Design the front foot of a steel table ornament, a weightlifter on a bench. It lies on the shelf and carries a post 22 mm wide and 25 mm deep, whose lower front and rear edges are rounded to 4 mm.

Measure from the post's front face, on the centre line. The figure weighs 0.75 kg, with its centre of mass 56 mm back and 68 mm up. A rear strip, 84 mm wide, stands on the shelf from 117 to 131 mm back. Plate and strip together must keep the figure from tipping on a 15 degree slope. The lifter's feet come down ahead of the post, so stay within 20 mm of its front face there.

It is seen and touched, indoors. 60 a year.

The plate is a 48 x 38 mm rectangle of 2 mm S235, laser cut and tumbled. At 60 a year a laser needs no tooling, and a plain outline is enough.

The post stands 12 mm behind the front edge, which leaves open plate for the weld along its front and stays 8 mm short of the limit set by the feet. Behind the post 1 mm remains.

The tipping line runs from the plate's front corner, 24 mm off centre, to the end of the rear strip at 42 mm. Halfway, beside the centre of mass, it is 33 mm out: atan(33/68) = 26°. A plate no wider than the post would still give about 21°, so the extra width is margin and weld room.

Corners are rounded to 1 mm for the hand.

The model, in CadQuery:

```python
"""Base plate. The origin is at the middle of its front edge, on the underside; the post's front face is at y = 12."""

import cadquery as cq

BASE_W = 48
BASE_L = 38
BASE_T = 2
CORNER_R = 1

result = (
    cq.Workplane("XY")
    .box(BASE_W, BASE_L, BASE_T, centered=(True, False, False))
    .edges("|Z")
    .fillet(CORNER_R)
)
```
